A folding propeller blade for rotors that turn anticlockwise, seen from above. Two of them should lift 140 N at no more than 4,400 rpm and 5.5 N m, and 70 N in steady hover.

From the blade's pivot, which lies 26 mm from the rotor's axis:
- It turns on a bush of 12 mm, between two flat 24 mm washers that stand 6.2 mm apart. The lower one lies on an O-ring, which presses it up against the root and lets it sink by 0.2 mm.
- The hub has an upright face 19.2 mm behind the pivot. The root must swing past it and come to rest against it about 90° to either side.
- Neighbouring rotors' axes are 815 mm from this one, and their blades are as long as yours.

It works in sun, rain and pesticide, and gets knocked in transport. Pairs must balance. Three rotors on each machine use it, so 12,000 are needed a year.

A twisted blade needed 12,000 times a year suits injection moulding in a two-part tool. PA6-GF30 is stiff and takes knocks.

The tip lies 355 mm from the pivot, so the disc is 762 mm across and clears its neighbour by 53 mm. The chord is widest, about 66 mm (62 mm seen from above), some 100 mm out. Pitch falls from about 19° there to 7° at the tip, which is 290 to 330 mm of advance per turn over the outer half. Thrust is to be tested.

The root is a flat eye, 38 mm wide and 6.2 mm thick, with a 12.2 mm hole. A blade of about 75 g, its centre of mass 154 mm from the rotor's axis, pulls 2.5 kN at 4,400 rpm. On (38 - 12.2) x 6.2 mm that is 16 MPa.

The round eye passes the hub's face by 0.2 mm. A gate stub would catch there, so the gate lies on a flat 0.8 mm deep at the back. Edges stay 0.9 mm thick so that they fill. Blades are weighed and paired.

CAD program (build123d, mm):

```python
"""Anticlockwise blade."""

import functools
import math
from build123d import *

PROP_R = 381  # 30 inch propellers
PIVOT_R = 26  # blade pivots from the rotor's axis
ROOT_T, ROOT_R = 6.2, 19  # at top speed a blade pulls 2.5 kN, which is 16 MPa beside its eye
GATE_FLAT = 0.8  # on the root's back: the gate's stub lies on it, clear of the hub's rib
BUSH_D = 12
BLADE_ROWS = [  # from the pivot: station, leading edge, trailing edge, thickness, edge land, pitch angle, camber
    (15, ROOT_R, -ROOT_R, ROOT_T, ROOT_T, 0, 0),
    (35, 19, -20, 5.8, 4, 6, 0.2),
    (65, 20, -29, 5, 1.4, 18, 1.2),
    (105, 23, -39, 4.5, 0.9, 19, 2.2),
    (155, 22, -36, 4.2, 0.9, 15, 2.2),
    (215, 19, -29, 3.6, 0.9, 12, 1.8),
    (285, 14, -21, 2.8, 0.9, 9.5, 1.2),
    (335, 8, -16, 2, 0.9, 8, 0.7),
    (PROP_R - PIVOT_R, 0, -12, 1.4, 0.9, 7, 0.3),
]


def tan(angle):
    return math.tan(math.radians(angle))


def blade_stations(step=20):
    """The rows at even steps, on curves that pass through them and never overshoot."""
    rows = BLADE_ROWS
    rates = [[(v - u) / (b[0] - a[0]) for u, v in zip(a, b)] for a, b in zip(rows, rows[1:])]
    slopes = [
        [1] + [0] * 6,
        *([2 * p * q / (p + q) if p * q > 0 else 0 for p, q in zip(a, b)] for a, b in zip(rates, rates[1:])),
        rates[-1],
    ]
    stations = []
    for x in range(rows[0][0], rows[-1][0] + 1, step):
        k = max(i for i in range(len(rows) - 1) if rows[i][0] <= x)
        h = rows[k + 1][0] - rows[k][0]
        t = (x - rows[k][0]) / h
        stations.append([
            (1 + 2 * t) * (1 - t) ** 2 * a + t * (1 - t) ** 2 * h * p + t * t * (3 - 2 * t) * b + t * t * (t - 1) * h * q
            for a, b, p, q in zip(rows[k], rows[k + 1], slopes[k], slopes[k + 1])
        ])
    return stations


def aerofoil(station, side):
    """The upper (1), mean (0) or lower (-1) line of a section, from the leading edge back."""
    x, lead, trail, thick, land, pitch, camber = station
    points = []
    for k in range(9):
        u = k / 8
        s, y = u * u, lead + (trail - lead) * u * u
        swell = 2.6 * u * (1 - s)
        points.append(Vector(x, y, y * tan(pitch) + camber * 4 * s * (1 - s) + side * (land + (thick - land) * swell) / 2))
    return Edge.make_spline(points, parameters=list(range(9)))


def blade_section(station):
    upper, lower = aerofoil(station, 1), aerofoil(station, -1)
    return Face(Wire([upper, Edge.make_line(upper @ 1, lower @ 1), lower, Edge.make_line(lower @ 0, upper @ 0)]))


@functools.cache
def make_anticlockwise_blade():
    """Origin: the middle of its pivot."""
    # blades are weighed at the tip and paired within 5 g mm, the heavier one scraped; a pair stays together
    with BuildPart() as blade:
        loft([blade_section(station) for station in blade_stations()])
        with BuildSketch():
            Circle(ROOT_R)
            Rectangle(BLADE_ROWS[0][0], 2 * ROOT_R, align=(Align.MIN, Align.CENTER))
            with Locations((-ROOT_R, 0)):
                Rectangle(2 * GATE_FLAT, ROOT_R, mode=Mode.SUBTRACT)
            Circle(BUSH_D / 2 + 0.1, mode=Mode.SUBTRACT)
        extrude(amount=ROOT_T / 2, both=True)
    return blade.part


result = make_anticlockwise_blade()
```
